In a robot's wrist, a pitch axis and a roll axis cross at right angles; this housing joins the two joints, and the crossing is the datum. The pitch joint's output ring, 60 mm across, enters 8 mm deep from a seam 41 mm out, and has six M3 threads on a 53.5 mm circle. They are unevenly spaced: seen from the crossing, they lie at 22.5, 67.5, 135, 202.5, 247.5 and 315 degrees, counterclockwise from the side away from the roll joint. Leads come through its middle. The forearm lies beyond that seam. On the roll axis, 58 mm out, sits a motor unit with a 76 mm flange that seats 12 mm behind its seam and takes six M2.5 screws on a 70.5 mm circle. Behind the flange it is 64 mm across or less and ends 3 mm past the datum, with a 54 mm circuit board whose plugs must stay reachable. Each joint gives 38 Nm at peak. The yearly need is 20.

The body is a sphere round the crossing of the axes, so it keeps its outline as it pitches. Its radius of 66 mm leaves room round the board and for leads behind it. A neck of 82 mm diameter carries the roll unit.

I cast it in sand from A356, heat-treated to T6, with a 3.6 mm skin round one core, and mill it from three sides. The pitch side has a 60 mm recess with a 3.5 mm floor and a 36 mm hole for leads. Six countersunk M3 screws go in from inside: 38 / (6 x 0.02675) = 237 N each, carried by friction. The side opposite is cut open at 46 mm, which gives a straight way to those screws and later to the board. Two lugs there take a cover. The roll unit seats on a ring 9 mm thick, tapped M2.5.

The model, in build123d:

```python
"""Wrist ball."""

import math
from dataclasses import dataclass
from typing import NamedTuple
from build123d import *

LEAD_IN = 0.5
PITCH = {1.6: 0.35, 2: 0.4, 2.5: 0.45, 3: 0.5, 4: 0.7, 5: 0.8, 6: 1, 8: 1.25, 10: 1.5, 12: 1, 20: 1.5}  # the last two are fine threads
CLEAR = {1.6: 1.8, 2: 2.2, 2.5: 2.7, 3: 3.2, 4: 4.3, 5: 5.5, 6: 6.6, 8: 9, 10: 11}
SUNK_HEAD = 2.24  # ISO 10642, in diameters
LINK_WALL = 3.6
SEAM_GAP = 0.5
BALL_R, BALL_SEAM, BALL_OPENING = 66, 41, 46
BALL_FLOOR = 29.5
BALL_PASSAGE = 36
NOSE_R, NOSE_SEAM, NOSE_FLOOR = 41, 58, 37
SHIELD_SPIGOT = 5
SHIELD_RIM = 1.2
ENCODER_LONG = 4.5
CARRIER_LONG = 3.5
CARRIER_FLOOR = 1.2
CARRIER_PLAY = 0.4
FOOT_GAP = 0.5


@dataclass(frozen=True)
class Cartridge:
    """One size of joint. The seam is z = 0, the output lies above it and the motor below."""
    family: str  # names the pieces that sizes share
    name: str
    spigot: float  # diameters: the fit in the link, the body behind it, the output
    body: float
    output: float
    output_top: float
    bearing: tuple  # cross-roller: bore, outside, width
    lip: float
    pilot: float
    flange: float
    body_screws: tuple  # thread, circle, count
    hub_bore: float
    clamp_thick: float
    clamp_screws: tuple
    gear_d: float
    cup_d: float
    boss_d: float
    spline: tuple  # z of the circular spline's faces
    spline_screws: tuple
    sensor_d: float
    sensor: tuple  # z of the torque sensor's faces
    windows: tuple  # inner radius, outer radius, spoke width, corner
    rim_screws: tuple
    hub_screws: tuple
    web: float
    wall: float
    stator: tuple  # outside, bore, length
    rotor_bore: float
    brake: tuple  # outside, length
    stack_screws: tuple
    board_d: float
    notches: tuple  # angles between which the skirt of the board's carrier is open

    bearing_z = property(lambda s: -s.lip - s.bearing[2])
    split_z = property(lambda s: s.bearing_z - s.pilot)
    flange_z = property(lambda s: s.split_z - s.flange)
    web_z = property(lambda s: s.spline[0] - s.web)
    step_z = property(lambda s: s.web_z - s.wall + 1)
    stator_z = property(lambda s: s.web_z - 0.5 - s.stator[2])
    end_z = property(lambda s: s.stator_z - 0.3 - SHIELD_SPIGOT)
    shield_z = property(lambda s: s.end_z - SHIELD_RIM)
    brake_z = property(lambda s: s.shield_z - s.brake[1])
    encoder_z = property(lambda s: s.brake_z - ENCODER_LONG)
    board_z = property(lambda s: s.encoder_z - CARRIER_LONG)
    lead_r = property(lambda s: s.brake[0] / 2 + 1.8)
    floor_z = property(lambda s: s.encoder_z - CARRIER_FLOOR)
    foot_z = property(lambda s: s.shield_z - FOOT_GAP)
    skirt = property(lambda s: ((s.brake[0] + CARRIER_PLAY) / 2, s.board_d / 2 - 1))  # inner and outer radius
    post_d = property(lambda s: 2 * s.stack_screws[0] + 0.6)


WRIST = Cartridge("Wrist", "Wrist", spigot=76, body=76, output=60, output_top=8, bearing=(50, 61, 5), lip=2.5, pilot=1.5, flange=3, body_screws=(2, 70.5, 3),
                  hub_bore=36, clamp_thick=2, clamp_screws=(2.5, 43, 4), gear_d=60, cup_d=43, boss_d=29, spline=(-16.5, -12), spline_screws=(2, 54, 12),
                  sensor_d=47, sensor=(1, 5), windows=(14, 18.5, 5, 1.8), rim_screws=(2.5, 42, 8), hub_screws=(3, 22, 10), web=6, wall=2,
                  stator=(50, 31, 13), rotor_bore=22, brake=(40, 7), stack_screws=(2, 35, 3), board_d=54, notches=((48, 128), (168, 200), (272, 312)))
WRIST_MOUNT, WRIST_OUTPUT_D = (2.5, 70.5, 6), 53.5
WRIST_OUTPUT_ANGLES = (22.5, 67.5, 135, 202.5, 247.5, 315)  # unevenly spaced, as the threads in the pitch joint's output ring
ON_FLOOR = (Align.CENTER, Align.CENTER, Align.MIN)
HANGING = (Align.CENTER, Align.CENTER, Align.MAX)
FLIP = Rot(180, 0, 0)


class Holes(NamedTuple):
    """Holes of one kind. Each place lies on the work with its z pointing out."""
    at: list
    d: float
    depth: float
    tap: float = 0  # depth of the thread
    sink: float = 0  # diameter of the countersink
    spot: tuple = ()  # diameter and height of the counterbore above the place
    ream: bool = False


def tapped(at, d, depth):
    return Holes(at, d, depth + 2 * PITCH[d], tap=depth)


def sunk(at, d, depth, spot=0):
    return Holes(at, CLEAR[d], depth, sink=SUNK_HEAD * d, spot=(math.ceil(SUNK_HEAD * d * 10) / 10, spot) if spot else ())


def circle_of(screws, z, start=0, down=False):
    """Places on a bolt circle, looking up or down."""
    _, circle, count = screws
    return [Rot(0, 0, start + 360 * k / count) * Pos(circle / 2, 0, z) * Rot(180 * down, 0, 0) for k in range(count)]


def within(frame, places):
    return [frame * at for at in places]


def drill(*kinds):
    """Cuts the holes into the part that is being built."""
    for h in kinds:
        r, core = h.d / 2, (h.d - PITCH[h.d]) / 2 if h.tap else h.d / 2
        mouth = max(h.sink / 2, r)
        top = [(0, h.spot[1]), (h.spot[0] / 2, h.spot[1]), (h.spot[0] / 2, 0)] if h.spot else [(0, 0.3), (mouth, 0.3)]
        wall = [(mouth, 0), (r, r - mouth)] if h.sink else [(r, 0)]
        wall += [(r, -h.tap), (core, -h.tap)] if h.tap else []
        tool = Solid.revolve(Face(Wire.make_polygon([(x, 0, z) for x, z in (*top, *wall, (core, -h.depth), (0, -h.depth - 0.6 * core))])), 360, Axis.Z)
        with Locations(*h.at):
            add(tool, mode=Mode.SUBTRACT)


def chamfered(profile):
    """The corners of a profile; a third number breaks that corner."""
    out = []
    for before, here, after in zip([profile[-1], *profile], profile, [*profile[1:], profile[0]]):
        for near in (before, after) if len(here) > 2 else (None,):
            share = here[2] / math.dist(here[:2], near[:2]) if near else 0
            out.append(tuple(a + (b - a) * share for a, b in zip(here[:2], near or here)))
    return [p for p, q in zip(out, [*out[1:], out[0]]) if math.dist(p, q) > 1e-6]


def turn(profile, mode=Mode.ADD):
    """Revolves a profile of (radius, z) about z."""
    with BuildSketch(Plane.XZ) as half:
        Polygon(*chamfered(profile), align=None)
    revolve(half.sketch, Axis.Z, mode=mode)


def turned(profile, *holes):
    with BuildPart() as part:
        turn(profile)
        drill(*holes)
    return part.part


def post(at, d, height, mode=Mode.ADD):
    """Cylinders that stand on the places, or hang from them if the height is negative."""
    with Locations(*at):
        Cylinder(d / 2, abs(height), align=ON_FLOOR if height > 0 else HANGING, mode=mode)


def block(x, y, z, mode=Mode.ADD):
    with Locations((min(x), min(y), min(z))):
        Box(*(abs(b - a) for a, b in (x, y, z)), align=Align.MIN, mode=mode)


def wrist_output_screws(z):
    return [Rot(0, 0, angle) * Pos(WRIST_OUTPUT_D / 2, 0, z) for angle in WRIST_OUTPUT_ANGLES]


BALL_MOUTH = Location(Plane((0, BALL_SEAM, 0), x_dir=(0, 0, -1), z_dir=(0, 1, 0)))
NOSE_MOUTH = Pos(0, 0, NOSE_SEAM) * Rot(0, 0, -90)
BALL_PLANE = Plane((0, -BALL_OPENING, 0), x_dir=(1, 0, 0), z_dir=(0, -1, 0))
LUG_D, LUG_DEEP = 9, 9


def lug_places(plane, screws):
    """Two lugs inside an opening; x points to the wall."""
    return [Location(plane) * Pos(side * screws[0], screws[1], 0) * Rot(0, 0, 90 - 90 * side) for side in (1, -1)]


BALL_LUGS = lug_places(BALL_PLANE, (38, 0))


def leave_lugs(lugs, z0, z1, d=LUG_D):
    """Takes the lugs out of the room that is being built."""
    with BuildSketch(*[Plane(at * Pos(10, 0, z0)) for at in lugs]) as plan:
        SlotCenterToCenter(20, d)
    extrude(plan.sketch, z1 - z0, mode=Mode.SUBTRACT)


GEAR_ROOM = WRIST.gear_d + 2 * WRIST.wall + 1


def wrist_seat(mouth):
    seat = WRIST.spigot / 2
    add(mouth * turned([(0, 0), (seat + 2 * LEAD_IN, 0), (seat, -2 * LEAD_IN), (seat, WRIST.flange_z), (0, WRIST.flange_z)]), mode=Mode.SUBTRACT)


def wrist_seat_holes(mouth):
    return tapped(within(mouth, circle_of(WRIST_MOUNT, WRIST.flange_z, 30)), 2.5, 8)


def ball(radius):
    return Solid.make_sphere(radius, Plane((0, 0, 0), x_dir=(0, 0, -1), z_dir=(0, 1, 0)))


def ball_room(stock=0):
    with BuildPart() as room:
        add(ball(BALL_R - LINK_WALL))
        block((-BALL_R, BALL_R), (-BALL_R, BALL_FLOOR), (-BALL_R, NOSE_FLOOR), Mode.INTERSECT)
        post([NOSE_MOUTH * Pos(0, 0, WRIST.step_z - 1 + stock)], GEAR_ROOM - 2 * stock, 40)
        post([BALL_MOUTH * Pos(0, 0, 10)], BALL_PASSAGE, -25)
        leave_lugs(BALL_LUGS, -LUG_DEEP, 2)
    return room.part


BALL_SCREWS = within(BALL_MOUTH * FLIP, wrist_output_screws(BALL_SEAM - BALL_FLOOR))


def ball_holes():
    return [wrist_seat_holes(NOSE_MOUTH), sunk(BALL_SCREWS, 3, 4), tapped(BALL_LUGS, 3, LUG_DEEP + 1)]


with BuildPart() as part:
    add(ball(BALL_R))
    Cylinder(NOSE_R, NOSE_SEAM, align=ON_FLOOR)
    block((-BALL_R - 1, BALL_R + 1), (-BALL_OPENING, BALL_SEAM - SEAM_GAP), (-BALL_R - 1, NOSE_SEAM - SEAM_GAP), Mode.INTERSECT)
    add(ball_room(), mode=Mode.SUBTRACT)
    wrist_seat(NOSE_MOUTH)
    post([BALL_MOUTH], WRIST.output, -WRIST.output_top, Mode.SUBTRACT)
    drill(*ball_holes())

result = part.part
```
